This piece covers the upper half of one side of a toy drone's round rim, and 200,000 are needed a year, with left and right the same part turned half round. Measured from the disc's axis and the floor, the rim is 130 mm in radius at a seam 32 mm up, where a lower guard meets it; the foam deck inside falls at 10° to 37.4 mm at radius 121. The lower guard has eight hooks, 2.3° wide, at ±10.5, ±26.5, ±42.5 and ±58.5°; they rise at radius 128.4 and catch outward at 33.15 mm. Four 1.4 mm tapping screws come up at radius 117, at ±24 and ±57.5°, with about 4 mm of thread above the seam. An LED strip behind the rim must shine through. An engine fairing with an edge radius of 4.3 mm, centred 54.3 mm to the side at the seam's height, ends beside the guard. The 0.1 kg craft may fall 1 m onto this edge.

The rim has to take knocks, pass light and weigh little, so I use a smoky PP, injection moulded with a 0.75 mm wall. PP bends on impact where a stiffer clear plastic would crack.

The skin is a band from radius 121.5 out to the rim. Four rounded ears reach in to 111.8 mm, because the screws at 117 mm lie inside the band. Under each ear a post, 3.2 mm across at the seam, has a 1.1 mm pilot 5 mm deep, which holds the 4 mm of thread and still leaves about 1 mm of plastic above it.

For the hooks I cut eight windows, 2.6° wide, that start 1 mm above the seam. The bar left below each window is what the hook catches. The windows run up through the rounded shoulder, so the mould halves can shut on each other there and no slides are needed. The ends are notched at 4.6 mm radius, 0.3 mm clear of the fairing's edge.

The model, in FreeCAD:

```python
"""Upper guard."""

import FreeCAD as App
import Part
from FreeCAD import Vector
from math import atan2, cos, degrees, radians, sin, tan

PP_WALL = 0.75
DRAFT = 1.5
PIN_DRAFT = 0.6
PILOT_D = 1.1
PILOT_L = 5
BOSS_D = 3.2
DISC_R, SEAM_Z = 130, 32
DECK_R, DECK_Z, DECK_SLOPE = 71, 46.2, 10
RIM_R, RIM_SLOPE = 121, 15
GUARD_R = 121.5
GUARD_END_X = 55.3
EAR_ANGLES, EAR_R, EAR_TIP_R, EAR_W = (-57.5, -24, 24, 57.5), 117, 111.8, (7, 13)
LATCH_ANGLES, LATCH_ARC = [-58.5, -42.5, -26.5, -10.5, 10.5, 26.5, 42.5, 58.5], 2.6
HOOK_R = 128.35
BAR_Z = 33
TIP_X = 54.3
TIP_R = 4.3
ORIGIN, Z_AXIS = Vector(0, 0, 0), Vector(0, 0, 1)


def rise(run, angle):
    return run * tan(radians(angle))


def polar(r, angle):
    return r * cos(radians(angle)), r * sin(radians(angle))


def deck(r):
    return DECK_Z - rise(min(r, RIM_R) - DECK_R, DECK_SLOPE) - rise(max(r - RIM_R, 0), RIM_SLOPE)


def post(d, root, tip, at, angle=PIN_DRAFT):
    """A round feature along z that is d across at its tip and widens toward its root."""
    radii = (d / 2 + rise(abs(tip - root), angle), d / 2)
    low, high = radii if tip > root else radii[::-1]
    return Part.makeCone(low, high, abs(tip - root), Vector(at[0], at[1], min(root, tip)))


def spun(points, start=0, arc=360):
    """A body revolved about z from its (radius, height) corners."""
    corners = [Vector(r, 0, z) for r, z in points]
    face = Part.Face(Part.makePolygon(corners + corners[:1]))
    face.rotate(ORIGIN, Z_AXIS, start)
    return face.revolve(ORIGIN, Z_AXIS, arc)


def saucer_line(inset=0):
    """The saucer's skin, or a line inset under it, from inside the ears' tips out to the seam."""
    edge = DISC_R - rise(3, DRAFT)
    lean = degrees(atan2(DISC_R - edge, deck(edge) - SEAM_Z))
    start = EAR_TIP_R - 1

    def corner(r, a, b):
        # a and b are the slopes of the skin on either side
        shift, middle = inset / cos(radians(b - a) / 2), radians(a + b) / 2
        return r - shift * sin(middle), deck(r) - shift * cos(middle)

    return [
        (start, deck(start) - inset / cos(radians(DECK_SLOPE))),
        corner(RIM_R, DECK_SLOPE, RIM_SLOPE),
        corner(edge, RIM_SLOPE, 90 - lean),
        (DISC_R - inset / cos(radians(lean)), SEAM_Z),
    ]


def guard_plan():
    """The right guard from above: a band with four ears."""
    band = Part.makeCylinder(DISC_R + 2, DECK_Z).cut(Part.makeCylinder(GUARD_R, DECK_Z))
    band.rotate(ORIGIN, Z_AXIS, 180)
    tip, root = (w / 2 for w in EAR_W)
    ear = Part.Face(Part.makePolygon([
        Vector(EAR_TIP_R, -tip, 0),
        Vector(GUARD_R + 1, -root, 0),
        Vector(GUARD_R + 1, root, 0),
        Vector(EAR_TIP_R, tip, 0),
        Vector(EAR_TIP_R, -tip, 0),
    ])).extrude(Vector(0, 0, DECK_Z))
    tip_edges = [
        e for e in ear.Edges
        if abs(e.CenterOfMass.x - EAR_TIP_R) < 0.01 and abs(e.CenterOfMass.z - DECK_Z / 2) < 0.01
    ]
    ear = ear.makeFillet(3.5, tip_edges)
    plan = band.multiFuse([ear.rotated(ORIGIN, Z_AXIS, angle) for angle in EAR_ANGLES])
    right = Part.makeBox(DISC_R, 3 * DISC_R, DECK_Z, Vector(GUARD_END_X, -1.5 * DISC_R, 0))
    return plan.common(right).removeSplitter()


def guard_shell():
    """The right guard's skin above the seam, notched at its ends for the engine fairing's edge."""
    skin = spun(saucer_line(PP_WALL) + saucer_line()[::-1], -70, 140)
    notch = Part.makeCylinder(
        TIP_R + 0.3, 3 * DISC_R, Vector(TIP_X, -1.5 * DISC_R, SEAM_Z), Vector(0, 1, 0)
    )
    return skin.common(guard_plan()).cut(notch)


def at_latches(points, arc):
    """A section at each latch."""
    body = spun(points, -arc / 2, arc)
    return [body.rotated(ORIGIN, Z_AXIS, angle) for angle in LATCH_ANGLES]


WINDOW = ((HOOK_R - 0.2, BAR_Z), (DISC_R + 1, BAR_Z), (DISC_R + 1, DECK_Z), (HOOK_R - 0.2, DECK_Z))


def make_upper_guard():
    # the bosses end halfway through the skin
    under_skin = spun([(EAR_TIP_R - 1, SEAM_Z)] + saucer_line(PP_WALL / 2)[::-1], -70, 140)
    bosses = []
    for angle in EAR_ANGLES:
        at = polar(EAR_R, angle)
        boss = post(BOSS_D, DECK_Z, SEAM_Z, at).common(under_skin)
        bosses.append(boss.cut(post(PILOT_D, SEAM_Z, SEAM_Z + PILOT_L, at)))
    guard = guard_shell().multiFuse(bosses)
    for window in at_latches(WINDOW, LATCH_ARC):
        guard = guard.cut(window)
    return guard.removeSplitter()


result = make_upper_guard()
Part.show(result)
```
